A slide moves a lateral X-ray detector 270 mm toward the patient and back. One half of the slide's cover is wanted; the other half meets it at the vertical mid-plane. Datum: the isocentre with the slide fully out; distances outward along the beam, heights from the beam.

- Slide plate: 556 to 1,028 mm out, 170 to 183 mm below the beam, 85 mm to each side.
- Three M5 posts end 118 mm from the mid-plane, at 620, 760 and 950 mm out, 176.7 mm below.
- Detector bracket: an upright plate, front face 547 mm out, reaching 92 mm above the beam. A motor stands 78 mm behind it.
- The arm's cover below does not move along; its top lies 189 mm below the beam. Another fixed cover begins at 1,050 mm out.
- Cables with 30 mm plugs leave through the side, 850 mm out and 135 mm below. A hose cuff is glued to the face over them, 810 to 905 mm out and 97 to 173 mm below.
- Make 120 a year.

Two fixed covers lie close to this moving one, so the trim lines come first. The lower edge is cut 182.5 mm below the beam, 6.5 mm above the arm's cover. The rear wall ends at 1,040 mm, 10 mm short of the fixed cover when the slide is out. That gap closes from 280 mm at up to 100 mm/s and can crush a hand. Trimming does not cure this, as the slide plate itself comes within 22 mm. So the drive's designer is asked, before the slide first runs under power, to let it run out only while a key is held, and at 10 mm/s at most over the last 100 mm. The gap then takes 10 s to close from 110 mm to 10 mm, time to draw a hand out or let go of the key. The front is cut at 547 mm, level with the bracket.

A vacuum-formed ABS shell, 4 mm thick with 3° of draft, suits such cuts and this volume. Its upper wall stands 106 mm above the beam over the bracket, then falls to about 50 mm below it, since only the slide lies behind. The side face has a 22 mm edge radius.

The posts stand on the slide plate's edge, so the centres of their 5.5 mm holes lie only 6 mm from the lower trim. This row alone is too little: the shell's top stands 283 mm higher, where a pull of 50 N would put 14 N m on the three holes. So a fourth screw holds the shell at the bracket's side edge, 551.5 mm out and 40 mm above the beam. It sits 217 mm above the row and bears 50 × 283 / 217 = 65 N under that pull. A closed hole would leave only 2 mm of wall to the front trim, so the screw has a 5.5 mm slot, open to the front. The bracket's designer is asked for an M5 thread, 12 mm deep, in each side edge, with a post 33 mm long; the other half of the cover needs the same slot. A 44 mm port passes the plugs. One shallow groove, 1 mm deep, crosses the face.

CAD program (build123d, mm):

```python
"""Carrier cover near: x outward from the isocentre, y up from the beam, z from the mid-plane to the side."""

import math
from functools import cache
from build123d import *

T10 = 9.53
T13 = 12.7
WALL = 4
DRAFT = 3
SEAM = 0.09
GROOVE_W, GROOVE_DEPTH, LEAD_D = 2.38, 1, 4
CLEAR = {3: 3.4, 4: 4.5, 5: 5.5, 6: 6.6, 8: 9, 12: 13.5}


def oblong(x0, x1, y0, y1, r=0):
    return [(x0, y0, r), (x1, y0, r), (x1, y1, r), (x0, y1, r)]


SLIDE_HALF = 85
TURN_H = 22
GUARD_L = 16
CASE_FRONT = 72
PANEL_BACK = CASE_FRONT + T13 + GUARD_L
SLOT_W = 10
SLOT_CUTTER = 40
SHELF_Z = PANEL_BACK + 2 * T10 + TURN_H
SHELF_BACK = 183
LATERAL_FACE = 405
ARM_POST = 33
CARRIER_POSTS = (620, 760, 950)
ARM_HALF = SLIDE_HALF + ARM_POST + WALL
CUFFS = [(905, -135), (900, -322)]
CUFF_PORT = 55
PORT_D = 44                                    # passes plugs 30 across


def outline(corners, inset=0):
    """The face inside a polygon of corners (x, y) or (x, y, radius), moved in by inset."""
    points = [Vector(c[0], c[1]) for c in corners]
    hand = math.copysign(1, sum(a.cross(b).Z for a, b in zip(points, points[1:] + points[:1])))
    bends = []
    for k, corner in enumerate(corners):
        into, out = (points[k] - points[k - 1]).normalized(), (points[(k + 1) % len(points)] - points[k]).normalized()
        turn = math.atan2(into.cross(out).Z, into.dot(out))
        inward = Vector(0, 0, hand).cross(into + out).normalized()
        apex, side = points[k] + inward * (inset / math.cos(turn / 2)), math.copysign(1, turn * hand)
        radius = corner[2] - side * inset if len(corner) > 2 and corner[2] else 0
        run, rise = radius * math.tan(abs(turn) / 2), radius * (1 / math.cos(turn / 2) - 1)
        bends.append((apex - into * run, apex + inward * side * rise, apex + out * run))
    edges = []
    for before, bend in zip(bends[-1:] + bends, bends):
        if (bend[0] - before[2]).length > 1e-4:
            edges.append(Edge.make_line(before[2], bend[0]))
        if (bend[2] - bend[0]).length > 1e-4:
            edges.append(Edge.make_three_point_arc(*bend))
    face = Face(Wire(edges))
    return face if face.normal_at().Z > 0 else -face


def band(line, width):
    """The face that a cutter of that width clears along a line of points."""
    ends = [disc(width / 2, *point) for point in line]
    runs = [Pos(*a) * Rot(0, 0, math.degrees(math.atan2(b[1] - a[1], b[0] - a[0]))) * outline(oblong(0, math.dist(a, b), -width / 2, width / 2)) for a, b in zip(line, line[1:])]
    return (ends[0] + ends[1:] + runs).face()


def disc(radius, x=0, y=0):
    return Face(Wire.make_circle(radius, Plane((x, y, 0))))


def prism(corners, z0, z1):
    return Solid.extrude(Pos(0, 0, z0) * (corners if isinstance(corners, Face) else outline(corners)), (0, 0, z1 - z0))


def cut(tool, face=Pos(), points=((0, 0),)):
    with Locations(*[face * Pos(*p) for p in points]):
        add(tool, mode=Mode.SUBTRACT)


def drill(face, points, d, depth):
    """Holes from a face inward."""
    cut(prism(disc(d / 2), -depth, 0), face, points)


def top(z):
    return Pos(0, 0, z)


def drafted(corners, height, inset, low, draft=DRAFT):
    lean = math.radians(draft)
    rims = [Pos(0, 0, z) * outline(corners, inset / math.cos(lean) + z * math.tan(lean)) for z in (-low, height)]
    return Solid.make_loft([rim.outer_wire() for rim in rims], ruled=True)


def brow(solid, draft=DRAFT):
    """The edges where the drafted walls meet the crown."""
    rise = lambda face: face.normal_at().Z - math.sin(math.radians(draft))
    crown = [e for f in solid.faces() if rise(f) > 1e-3 for e in f.edges()]
    return [e for f in solid.faces() if abs(rise(f)) < 1e-3 for e in f.edges() if any(e.is_same(c) for c in crown)]


def pan(corners, height, edge, crown=None, draft=DRAFT):
    """The form with this rim and edge radius, flat on top or under a crown."""
    @cache
    def form(inset, low):
        solid = drafted(corners, height + 2 if crown else height - inset, inset, low, draft)
        solid = (solid & crown(inset)).solid() if crown else solid
        return solid.fillet(edge - inset, brow(solid, draft))
    return form


def cover(form, keep=(None,) * 4, windows=(), notches=(), screws=(), face=top(1000), leads=(), slots=(), seams=()):
    """keep: x0, x1, y0, y1 of the trimmed cover; windows are cut through from above; notches (corners, depth) from the rim.
    leads: places of holes in a wall; slots: (x0, x1, y, z) of a disc cutter's run; seams: corners of lines engraved in the crown."""
    keep = [far if k is None else k for k, far in zip(keep, (-2000, 2000, -2000, 2000))]
    return dict(form=form, keep=keep, windows=windows, notches=notches, face=face, holes=[(p, CLEAR[5]) for p in screws], leads=leads, slots=slots, seams=seams)


CUFF_SEAM = 912
CARRIER_FRONT = LATERAL_FACE + SHELF_Z
BRACKET_SCREW, SCREW_R = (CARRIER_FRONT + T10 / 2, 40), CLEAR[5] / 2   # on a post in the middle of the bracket's side edge
BRACKET_SLOT = oblong(CARRIER_FRONT - 10, BRACKET_SCREW[0] + SCREW_R, BRACKET_SCREW[1] - SCREW_R, BRACKET_SCREW[1] + SCREW_R, SCREW_R)   # open to the front trim
CARRIER_COVER = cover(
    pan([(480, -260, 40), (1040, -260, 40), (1040, -66, 45), (735, -48, 210), (632, 106, 55), (480, 106, 40)], ARM_HALF, 22),
    keep=(CARRIER_FRONT, None, -SHELF_BACK + 0.5, None), screws=[(x, -SHELF_BACK + T13 / 2) for x in CARRIER_POSTS])
CARRIER_NEAR_COVER = dict(CARRIER_COVER, windows=[disc(PORT_D / 2, CUFFS[0][0] - CUFF_PORT, CUFFS[0][1]), BRACKET_SLOT],
                          seams=[[(797, -SHELF_BACK - 1), (797, -110), (815, -92), (CUFF_SEAM, -92), (CUFF_SEAM, -SHELF_BACK - 1)]])
spec = CARRIER_NEAR_COVER
far = False

outside, room = spec["form"](0, 0), spec["form"](WALL, 1)
with BuildPart() as part:
    add(outside)
    cut(room)
    add(prism(oblong(*spec["keep"]), SEAM, 1000), mode=Mode.INTERSECT)
    for window in spec["windows"]:
        cut(prism(window, -1, 1000))
    for corners, depth in spec["notches"]:
        cut(prism(corners, -1, depth))
    for point, d in spec["holes"]:
        drill(spec["face"], [point], d, 1000)
    for place in spec["leads"]:
        drill(place * top(1), [(0, 0)], LEAD_D, WALL + 2)
    for x0, x1, y, z in spec["slots"]:
        cut(prism(band([(x0, y), (x1, y)], SLOT_CUTTER), z, z + SLOT_W))
    for line in spec["seams"]:
        cut(prism(band(line, GROOVE_W), 0, 1000) - spec["form"](GROOVE_DEPTH, 1))
    if far:
        mirror(about=Plane.XY, mode=Mode.REPLACE)

result = part.part
```
